The sloping nose plate of a pallet jack's fork has a triangular window, which shows as a recess from above. Something must close it from below.

- The nose plate is 5 mm thick. Its top starts 98 mm above the floor at the root and falls 6° toward the tip.
- Window: 72 mm wide at its base, which lies 22 mm from the root; its point is 68 mm further on. These are the corners before rounding to 3.5 mm.
- With the fork down, a level chassis plate lies under the window, its top 76 mm above the floor. The two must not touch.
- Dirt and fingers must not get through. No payload rests here.
- Two per truck, 200 trucks a year.

Only a cover is asked for, and the height under the nose is what limits it. The piece is a flat triangle of 3 mm S235, cut by laser and welded to the plate's underside. The same steel as the nose plate makes that an ordinary weld.

The outline is the window's own, grown by 10 mm all round. That gives a lap wide enough for a weld and for some error in placing it, and the recess seen from above keeps the window's crisp edge. The corners come out rounded to 13.5 mm.

The tightest place is the point of the triangle, about 96 mm from the root, where the slope has brought the plate down furthest. The backing's underside is 80 mm above the floor there, 4 mm clear of the chassis plate.

The model, in OpenSCAD:

```openscad
// Nose backing. Closes the nose's triangular window from below.

$fn = 96;

SHELL_T = 5;
BAND_T = 3;
BACKING_LAP = 10;
ARROW_W = 72;
ARROW_LEN = 68;
ARROW_AT = 22;
ARROW_R = 3.5;

// The window's rounded triangle, widened by lap all round.
module arrow(lap = 0) {
    offset(r = ARROW_R + lap)
        offset(delta = -ARROW_R)
            polygon([
                [ARROW_W / 2, -ARROW_AT],
                [-ARROW_W / 2, -ARROW_AT],
                [0, -ARROW_AT - ARROW_LEN]
            ]);
}

translate([0, 0, -SHELL_T - BAND_T])
    linear_extrude(height = BAND_T)
        arrow(BACKING_LAP);
```
